Push buttons for an instrument's front plate, four to each instrument and 1,200 a year.

Heights are from the front face of the plate, with the button at rest.
- The plate is 2.5 mm thick and has square holes of 12.8 mm.
- Behind each hole a latching switch has a stem of 3 × 2.5 mm, which ends 3.5 mm behind the front face. The stem travels 2.5 mm inward, against 4 N.
- The switch's body, 8.5 mm square, begins 9 mm behind the front face.
- The button is pushed onto the stem by hand and stays there without glue.
- When fully pressed it must still stand proud of the plate, and it must never leave the hole.
- Indoor use, bare fingers.

At 1,200 a year a small mould pays, and ABS gives a clean black cap. The button is a hollow square, 12.2 mm at the skirt, with at least 0.3 mm of play on each side in the hole and 1° of draft. It is 10 mm high. At rest it stands 4 mm proud, and fully pressed 1.5 mm. Its skirt then stops 0.5 mm short of the switch's body.

The top is 1.2 mm thick and the sides are 1.3 mm. A central boss holds the stem in a socket 2.5 mm deep and 0.1 mm wider than the stem. Four ribs reach 0.045 mm into the stem's outline and are crushed on fitting. That is 0.09 mm across the stem, and tolerances of ±0.05 mm on both socket and stem can use it all up, so the grip is not sure as drawn. The ribs must be set on the first mouldings: their grooves in the mould's core are cut deeper, 0.02 mm at a time, until the button holds even on the thinnest stem, 2.95 × 2.45 mm. Above the socket the hole narrows to 2.6 × 2.3 mm. The step stops the stem, and the hollow keeps the boss from becoming a thick lump that would sink the visible top deeply. The boss's walls are still 1.2 to 1.3 mm thick where they meet the top, against the 0.7 mm that a top of 1.2 mm bears without a mark, so faint sinks can show. A fine grain on the mould's face hides them.

CAD program (FreeCAD, mm):

```python
"""Button. z = 0 is the open end of the skirt, 6 mm behind the plate's front face at rest; z points out toward the finger."""

import math

import FreeCAD as App
import Part
from FreeCAD import Vector

BUTTON = 12
BUTTON_H = 10
STEM = (3, 2.5)
STEM_IN = 2.5
BUTTON_WALL = 1.2
CRUSH = 0.045
C = 0.3  # edge break


def rectangle(w, h, r, z):
    x, y = w / 2, h / 2
    if r == 0:
        return Part.makePolygon([Vector(-x, -y, z), Vector(x, -y, z), Vector(x, y, z),
                                 Vector(-x, y, z), Vector(-x, -y, z)])
    a, b = x - r, y - r
    up = Vector(0, 0, 1)
    return Part.Wire([
        Part.makeLine(Vector(-a, -y, z), Vector(a, -y, z)),
        Part.makeCircle(r, Vector(a, -b, z), up, 270, 360),
        Part.makeLine(Vector(x, -b, z), Vector(x, b, z)),
        Part.makeCircle(r, Vector(a, b, z), up, 0, 90),
        Part.makeLine(Vector(a, y, z), Vector(-a, y, z)),
        Part.makeCircle(r, Vector(-a, b, z), up, 90, 180),
        Part.makeLine(Vector(-x, b, z), Vector(-x, -b, z)),
        Part.makeCircle(r, Vector(-a, -b, z), up, 180, 270),
    ])


def tapered(w, h, height, taper, r=0, z=0):
    d = height * math.tan(math.radians(taper))
    top = rectangle(w - 2 * d, h - 2 * d, r - d if r else 0, z + height)
    return Part.makeLoft([rectangle(w, h, r, z), top], True, True)


inside = BUTTON_H - BUTTON_WALL

part = tapered(BUTTON + 0.2, BUTTON + 0.2, BUTTON_H, 1, r=0.6)
part = part.makeChamfer(C, [e for e in part.Edges if e.CenterOfMass.z > BUTTON_H - 0.01])

cavity = tapered(BUTTON - 2 * BUTTON_WALL, BUTTON - 2 * BUTTON_WALL, inside, 1)
cavity = cavity.makeFillet(0.4, [e for e in cavity.Edges if e.CenterOfMass.z > 1])
part = part.cut(cavity)

# boss that grips the switch's stem
boss = tapered(STEM[0] + 2, STEM[1] + 2, inside, -0.5, r=0.6)
part = part.fuse(boss).removeSplitter()
root = [e for e in part.Edges
        if abs(e.CenterOfMass.z - inside) < 0.1
        and max(abs(e.CenterOfMass.x), abs(e.CenterOfMass.y)) < STEM[0]]
part = part.makeFillet(0.3, root)

# socket with four crush ribs
w, h = STEM[0] + 0.1, STEM[1] + 0.1
socket = Part.makeBox(w, h, STEM_IN, Vector(-w / 2, -h / 2, 0))
for k in range(4):
    rib = Part.makeBox(1, 1, STEM_IN, Vector(STEM[k % 2] / 2 - CRUSH, -0.5, 0))
    socket = socket.cut(rib.rotated(Vector(0, 0, 0), Vector(0, 0, 1), 90 * k))
part = part.cut(socket)

pocket = tapered(STEM[0] - 0.4, STEM[1] - 0.2, inside - STEM_IN, 0.5, z=STEM_IN)
pocket = pocket.makeFillet(0.3, [e for e in pocket.Edges if e.CenterOfMass.z > STEM_IN + 1])
part = part.cut(pocket)

result = part.removeSplitter()
Part.show(result)
```
